Thirty lids a year, three to a boat, close the deck hatches of an unmanned vessel. Each lid lies under a solar panel's cover and must keep the sea out when the boat is upside down, with about 200 mm of water on it.

The opening is 350 x 900 mm with 50 mm corners. Round it runs an ASA frame 28 mm wide, with a closed-cell gasket of the same outline, 6 mm thick and to be squeezed to 4. The frame has 22 M6 threads. From the hatch's middle they lie at x ±189, y 0, ±125, ±250 and ±375; at x ±170.3, y ±445.3; and at x ±58.3, y ±464. A steel sleeve of 10 mm outside diameter stands round each screw and sets the squeeze; it will be cut to suit the lid. A washer of 18 mm outside diameter lies under each screw's head and reaches over the lid. A foam block bears on the lid from above. Deck and frame heat up in the sun.

A flat plate does this job. It is routed from 8 mm ASA, like the frame, so lid and frame grow together and the screws don't bind. A laser would char so thick a sheet and give off hydrogen cyanide.

The outline matches the frame: 406 x 956 mm with 78 mm corners, so the whole gasket is covered. Under 200 mm of water (2 kPa) the plate spans 350 mm. The bending stress is 0.002 x 350² / 8 x 6 / 8² = 2.9 MPa. The middle bows in by about 5 mm, while the screwed edge stays down.

The 22 holes are 11 mm, which leaves 0.5 mm round each sleeve. The lid therefore drops on without forcing. The screws clamp washer, sleeve and frame, so however hard someone tightens them, the foam is squeezed by 2 mm and no more. The top is left plain for the foam block.

The model, in build123d:

```python
"""Hatch lid."""

import math
from collections import namedtuple
from build123d import *

HATCH_W, HATCH_L, HATCH_R = 350, 900, 50
FRAME_W = 28
LID_T = 8
SPACER_D = 10


def corners(width, length, x=0, y=0):
    return [(x + sx * width / 2, y + sy * length / 2) for sx in (1, -1) for sy in (1, -1)]


def polar(radius, degrees):
    return radius * math.cos(math.radians(degrees)), radius * math.sin(math.radians(degrees))


def cut_outs(points, d):
    """Round holes in the sketch being drawn."""
    with Locations(*points):
        Circle(d / 2, mode=Mode.SUBTRACT)


HATCH_PITCH, HATCH_CORNER = 125, 2 * (polar(HATCH_R + FRAME_W / 2, 45)[0] - HATCH_R)
HATCH_SCREWS = ([(s * (HATCH_W + FRAME_W) / 2, k * HATCH_PITCH) for s in (1, -1) for k in range(-3, 4)]
                + corners(HATCH_W + HATCH_CORNER, HATCH_L + HATCH_CORNER) + corners(HATCH_W / 3, HATCH_L + FRAME_W))
Hatch = namedtuple("Hatch", "width length screws")
MAIN = Hatch(HATCH_W, HATCH_L, HATCH_SCREWS)


def hatch_rim(hatch):
    RectangleRounded(hatch.width + 2 * FRAME_W, hatch.length + 2 * FRAME_W, HATCH_R + FRAME_W)


hatch = MAIN

with BuildPart() as lid:
    with BuildSketch():
        hatch_rim(hatch)
        cut_outs(hatch.screws, SPACER_D + 1)
    extrude(amount=LID_T)

result = lid.part
```
